- Joins a thruster pod to a paddleboard and houses the controller. 200 a year, in sea water.
- Datum: x aft from the middle pod screw, z down from the board-side face, y from the mid-plane.
- Fin base: flange 30 × 2.5, x −88 to 93; rib 14 wide to z 9; clip slot 19 × 6 at x −37.5, z 8.
- Lanyard: 3 mm holes at x −48, z 14.5 and 24.
- Pod fork: 5.5 slot, z 122 to 140.5; M5 at x −20, 0, 20, z 130.5.
- Two covers: recesses 98 × 66 about z 64, to y ±11; elsewhere 14 between them. M3 at x ±50, z 32 and 96.
- Power board 92 × 60, needs cooling; potted stack 15.3 deep; M3 studs at x −38 and 9, z 39 and 89.
- Lead clamps on y −1, 44.8 long, at x −50.5, z 67 (M3 at z 60.1, 75.1) and x 50.5, z 61 (M3 at z 63, 79).
- Leads through the clamps' joint, in silicone bushes that need grooves 1.4 wider than the lead: 5.2 at x −50.5, z 52.6, 67.6 and 82.6; 6.4 at x 50.5, z 55 and 71; 4 at x 50.5, z 45. Going aft they slope toward the board, by 20° at the front clamp and 35° at the rear one.
- Loads at z 185: 648 N forward, twice the thrust; 250 N sideways at x 130; 8.7 N·m of motor torque about x.

The side load decides the section. At the clip slot's pod-side edge it gives 250 × 174 = 43,500 N·mm on about 413 mm³, or 105 MPa, plus 40 MPa of torsional shear. The motor's torque can add 21 MPa of bending, which makes 126 MPa, or an equivalent stress of 144 MPa with the shear. 6061-T6 yields near 275 MPa, conducts the controller's heat and anodises against salt, so the neck can be 5 mm thick and 102 mm long.

Rail, neck, controller box and tab are milled from one plate, mainly from its two sides, so no joint between rail and tab carries the thrust. The 5 mm tab enters the fork with 0.5 mm of play.

The pocket is 94 × 62 mm, which leaves 1 mm round the board and walls of 1.8 mm. Its floor is 6.1 mm thick, with a film of water and the cover behind it. The stud holes stop at 5.4 mm, drill point included, so none of them opens a leak into the electronics. The point of a 2.5 mm drill is 0.75 mm long and only 0.7 mm of floor is left, so the full diameter must not go to 5.4 mm with a pointed drill. Notches in both end walls take the lead clamps, and half of each lead's groove is cut in the bracket. The box's rims are chamfered by 0.5 mm to lead the covers on.

CAD program (CadQuery, mm):

```python
"""Bracket, drawn upside down: z runs up from the board-side face, so TOP is the end toward the pod."""

import math

import cadquery as cq

RAIL_FRONT, RAIL_REAR = -88, 93
RAIL_W, RAIL_T = 30, 2.5
RIB_FRONT, RIB_H, RIB_R = -82, 9, 1
RAIL_LAND = 0.5  # left square under the 45 degree lead-in
CLIP_X, CLIP_Z, CLIP_L, CLIP_H = -37.5, 8, 19, 6  # slot for the fin base's locking clip
LANYARD_X, LANYARD_ZS, LANYARD_D = -48, (14.5, 24), 3
WEB_T = 5  # neck and tab
NECK_L, NECK_R = 102, 3
BLOCK_L, BLOCK_T = 107, 14  # the rib is as thick as the block
FIN_BOTTOM, FIN_H = 28, 72
FIN_TOP, FIN_Z = FIN_BOTTOM + FIN_H, FIN_BOTTOM + FIN_H / 2
TAB_L, TAB_R = 68, 4
TAB_TOP = 140
FLARE_W, FLARE_H = 4.5, 9
CORNER_R = 2
POD_SCREW_XS, POD_SCREW_Z, TAB_HOLE_D = (-20, 0, 20), 130.5, 5.2
BOX_L, BOX_H, BOX_T, BOX_R = 97.6, 65.6, 21.6, 10  # controller box, the covers' pilot
POCKET_L, POCKET_H, POCKET_R, POCKET_FLOOR = 94, 62, 8, 6.1
FLOOR_Y = BOX_T / 2 - POCKET_FLOOR
STUD_HOLE_DEPTH, STUD_THREAD_DEPTH = 5.4, 4.65  # blind, as water stands behind the floor; the tap's tip goes 3 pitches past the studs
COVER_SCREWS = [(x, y) for x in (-50, 50) for y in (-32, 32)]
LEAD_IN = 0.5
PAD_T = 0.5
POWER_T = 2
BOARD_SCREWS = [(x, y) for x in (-38, 9) for y in (-25, 25)]
PHASE_YS = (15, 0, -15)
POWER_Y = FLOOR_Y - PAD_T  # the power board's underside
PHASE_D, SUPPLY_D, SIGNAL_D = 5.2, 6.4, 4  # silicone 10 AWG and 8 AWG, four-core 26 AWG
CLAMP_X, CLAMP_Y = 50.5, POWER_Y - POWER_T - SUPPLY_D / 2  # the screws' line; the joint face, through the leads' middles
CLAMP_W = 8
CLAMP_L = 44.8
CLAMP_PLAY = 0.1
BUSH_WALL = 0.95
BUSH_SQUEEZE = 0.5
PHASE_CLAMP = {"side": -1, "z": 67, "slope": 20, "leads": [(PHASE_D, FIN_Z + y + 3.6) for y in PHASE_YS], "screws": (60.1, 75.1)}
SUPPLY_CLAMP = {"side": 1, "z": 61, "slope": 35, "leads": [(SUPPLY_D, 71), (SUPPLY_D, 55), (SIGNAL_D, 45)], "screws": (63, 79)}
CLAMPS = (PHASE_CLAMP, SUPPLY_CLAMP)


def bracket_outline():
    """The bracket seen from the side, in (x, z)."""
    tab, neck, block = TAB_L / 2, NECK_L / 2, BLOCK_L / 2
    side = [(neck, RIB_H), (neck, FIN_BOTTOM), (block, FIN_BOTTOM), (block, FIN_TOP), (tab + FLARE_W, FIN_TOP), (tab, FIN_TOP + FLARE_H), (tab, TAB_TOP - 1), (tab - 1, TAB_TOP)]
    return [(RAIL_FRONT, 0), (RAIL_REAR, 0), (RAIL_REAR, RAIL_LAND), (RAIL_REAR - RIB_H + RAIL_LAND, RIB_H), *side, *[(-x, z) for x, z in side[::-1]], (RAIL_FRONT, RIB_H)]


def corners(*points):
    """Picks the edges across the outline at these (x, z), on both sides."""
    return lambda e: any(abs(abs(e.Center().x) - x) < 0.01 and abs(e.Center().z - z) < 0.01 for x, z in points)


def clamp_screws(clamp):
    return [(clamp["side"] * CLAMP_X, z) for z in clamp["screws"]]


def in_clamp(clamp, k):
    """Where lead k passes the screws' line; the plane looks outward along the lead."""
    slope = math.radians(clamp["slope"])
    way = (clamp["side"] * math.cos(slope), 0, -clamp["side"] * math.sin(slope))
    return cq.Plane((clamp["side"] * CLAMP_X, CLAMP_Y, clamp["leads"][k][1]), (0, 1, 0), way)


def groove_d(lead):
    return lead + 2 * BUSH_WALL - BUSH_SQUEEZE


def lead_grooves(clamp):
    return [
        cq.Workplane(in_clamp(clamp, k)).workplane(offset=-CLAMP_W).circle(groove_d(d) / 2).extrude(2 * CLAMP_W)
        for k, (d, _) in enumerate(clamp["leads"])
    ]


web, block = WEB_T / 2, BLOCK_T / 2

bracket = (
    cq.Workplane("XZ", origin=(0, RAIL_W / 2, 0))
    .polyline(bracket_outline())
    .close()
    .extrude(RAIL_W)
)
bracket = bracket.edges("|Y").filter(corners((NECK_L / 2, RIB_H), (TAB_L / 2, FIN_TOP + FLARE_H))).fillet(TAB_R)
bracket = bracket.edges("|Y").filter(corners((TAB_L / 2 + FLARE_W, FIN_TOP))).fillet(NECK_R)
bracket = bracket.edges("|Y").filter(corners((NECK_L / 2, FIN_BOTTOM))).fillet(CORNER_R)

# both sides step down to rib, neck, block and tab
steps = (
    cq.Workplane("YZ", origin=(RAIL_FRONT - 1, 0, 0))
    .polyline([(RAIL_W, RAIL_T), (RAIL_W, TAB_TOP + 1), (web, TAB_TOP + 1), (web, FIN_TOP), (block, FIN_TOP), (block, FIN_BOTTOM), (web, FIN_BOTTOM), (web, RIB_H), (block, RIB_H), (block, RAIL_T)])
    .close()
    .extrude(RAIL_REAR - RAIL_FRONT + 2)
)
steps = steps.edges("|X").edges("<Y").filter(lambda e: e.Center().z < FIN_BOTTOM + 1).fillet(NECK_R)
steps = steps.edges("|X").edges("<Y").filter(lambda e: abs(e.Center().z - FIN_TOP) < 0.01).fillet(TAB_R)
steps = (
    steps.edges("|X")
    .filter(lambda e: abs(e.Center().y - block) < 0.01 and abs(e.Center().z - RIB_H) < 0.01)
    .fillet(RIB_R)
)
bracket = bracket.cut(steps).cut(steps.mirror("XZ"))

# the rib's round nose
nose = cq.Workplane("XY", origin=(RIB_FRONT + block, 0, RAIL_T))
bracket = bracket.cut(
    nose.center(-RAIL_W / 2, 0).rect(RAIL_W, RAIL_W).extrude(RIB_H)
    .cut(cq.Workplane("XY", origin=(RIB_FRONT + block, 0, RAIL_T)).circle(block).extrude(RIB_H))
)

controller_box = (
    cq.Workplane("XY")
    .box(BOX_L, BOX_T, BOX_H)
    .edges("|Y")
    .fillet(BOX_R)
    .faces("|Y")
    .edges()
    .chamfer(LEAD_IN)
    .translate((0, 0, FIN_Z))
)
pocket = (
    cq.Workplane("XY")
    .box(POCKET_L, BOX_T, POCKET_H)
    .edges("|Y")
    .fillet(POCKET_R)
    .translate((0, FLOOR_Y - BOX_T / 2, FIN_Z))
)
bracket = bracket.union(controller_box).cut(pocket)

# the lead clamps' notches
notches = (
    cq.Workplane("XZ", origin=(0, CLAMP_Y, 0))
    .pushPoints([(clamp["side"] * CLAMP_X, clamp["z"]) for clamp in CLAMPS])
    .rect(CLAMP_W + 3, CLAMP_L + 2 * CLAMP_PLAY)
    .extrude(BOX_T)
)
bracket = bracket.cut(notches)
for clamp in CLAMPS:
    for groove in lead_grooves(clamp):
        bracket = bracket.cut(groove)

clip_slot = (
    cq.Workplane("XY")
    .box(CLIP_L, RAIL_W, CLIP_H)
    .edges("|Y")
    .fillet(CORNER_R)
    .translate((CLIP_X, 0, CLIP_Z))
)
holes = (
    cq.Workplane("XZ", origin=(0, RAIL_W / 2, 0))
    .pushPoints([(LANYARD_X, z) for z in LANYARD_ZS])
    .circle(LANYARD_D / 2)
    .pushPoints([(x, POD_SCREW_Z) for x in POD_SCREW_XS])
    .circle(TAB_HOLE_D / 2)
    .pushPoints([(x, FIN_Z + y) for x, y in COVER_SCREWS] + [at for clamp in CLAMPS for at in clamp_screws(clamp)])
    .circle(3 / 2)  # M3
    .extrude(RAIL_W)
)
bracket = bracket.cut(clip_slot).cut(holes)

result = (
    bracket.copyWorkplane(cq.Workplane("XZ", origin=(0, FLOOR_Y, FIN_Z)))
    .pushPoints(BOARD_SCREWS)
    .cboreHole(2.5, 3, STUD_THREAD_DEPTH, STUD_HOLE_DEPTH)  # M3
)
```
